A servo motor turns a robot's base joint through one gear pair. This part is the driving gear on the motor shaft. Distances run from the motor's flange face along the shaft.

- Shaft: diameter 19, shoulder at 5, end at 45, key 6 × 6 × 25, M6 thread in the end.
- Mating gear: module 2, 20° pressure angle, 86 teeth, hardened, occupying 34 to 48; centre distance 110 mm.
- The gear enters with the motor through a 60 mm bore, whose floor is at 60. Whatever holds it must fit there too.
- Peak torque 10.5 N m, both directions, up to 3,900 rpm.
- Runs in reducer grease.
- Yearly need: 400.

A centre distance of 110 at module 2 leaves 2 × 110 / 2 − 86 = 24 teeth. The tip diameter is 52, which passes the 60 bore with 4 to spare all round.

The teeth run from 32 to 49, past the mating gear on both sides, so small axial errors cost no contact. Tooth force is 10.5 / 0.024 = 438 N, and root stress 438 / (14 × 2 × 0.34) = 46 MPa. Wear decides the steel instead: each tooth meshes 3.6 times per turn of the large gear, at nearly 10 m/s. So 16MnCr5 is hobbed, case-hardened and then ground in the bore.

Behind the teeth a 34 mm hub reaches back to the shaft's shoulder and leaves 4.7 over the keyway. The front face stands 4 beyond the shaft's end, so an end washer clamps the pinion and not the shaft. The keyway runs right through, for broaching.

The model, in CadQuery:

```python
"""Pinion."""

import math
import cadquery as cq

SHAFT = 19
SHOULDER = 5  # where the hub seats
KEY = 6  # width
GEAR_MODULE = 2
PINION_TEETH = 24
GEAR_LOW = 188
GEAR_HIGH = 202
J1_MOTOR_Y = 236
BACKLASH = 0.08
PINION_TIP, PINION_TOOTH, PINION_END = GEAR_MODULE * (PINION_TEETH / 2 + 1), J1_MOTOR_Y - GEAR_HIGH - 2, J1_MOTOR_Y - GEAR_LOW + 1  # heights from the motor's flange


def polar(radius, angle):
    return radius * math.cos(math.radians(angle)), radius * math.sin(math.radians(angle))


def gear_outline(teeth, height):
    """Involute teeth of 20 degrees, one of them on +X."""
    pitch, angle = GEAR_MODULE * teeth / 2, math.radians(20)
    base, tip, root = pitch * math.cos(angle), pitch + GEAR_MODULE, pitch - 1.25 * GEAR_MODULE

    def half(radius):
        slope = math.acos(min(base / radius, 1))
        return math.degrees((math.pi * GEAR_MODULE / 2 - BACKLASH) / (2 * pitch) + math.tan(angle) - angle - math.tan(slope) + slope)

    low = max(base, root)
    flank = 0.55 * low + 0.45 * tip
    outline = cq.Workplane("XY", origin=(0, 0, height)).moveTo(*polar(root, -half(low)))
    for k in range(teeth):
        middle = 360 * k / teeth
        if low > root:
            outline = outline.lineTo(*polar(low, middle - half(low)))
        outline = (
            outline
            .threePointArc(polar(flank, middle - half(flank)), polar(tip, middle - half(tip)))
            .threePointArc(polar(tip, middle), polar(tip, middle + half(tip)))
            .threePointArc(polar(flank, middle + half(flank)), polar(low, middle + half(low)))
        )
        if low > root:
            outline = outline.lineTo(*polar(root, middle + half(low)))
        outline = outline.threePointArc(polar(root, middle + 180 / teeth), polar(root, middle + 360 / teeth - half(low)))
    return outline.close()


def cut_teeth(teeth, low, high):
    """The gaps between the teeth, as a solid."""
    return (
        cq.Workplane("XY", origin=(0, 0, low))
        .circle(GEAR_MODULE * (teeth / 2 + 2))
        .extrude(high - low)
        .cut(gear_outline(teeth, low).extrude(high - low))
    )


# The half section with its outer corners broken
bore, hub, size = SHAFT / 2, 17, 0.5
blank = (
    cq.Workplane("XZ")
    .polyline([
        (bore + size, SHOULDER), (hub - size, SHOULDER), (hub, SHOULDER + size),
        (hub, PINION_TOOTH), (PINION_TIP - size, PINION_TOOTH), (PINION_TIP, PINION_TOOTH + size),
        (PINION_TIP, PINION_END - size), (PINION_TIP - size, PINION_END),
        (bore + size, PINION_END), (bore, PINION_END - size), (bore, SHOULDER + size),
    ])
    .close()
    .revolve(360, (0, 0, 0), (0, 1, 0))
)

# Hub's keyway to DIN 6885
keyway = cq.Workplane("XY").box(SHAFT / 2 + 2.8, KEY, 200, centered=(False, True, True))

result = blank.cut(cut_teeth(PINION_TEETH, PINION_TOOTH - 1, PINION_END + 1)).cut(keyway)
```
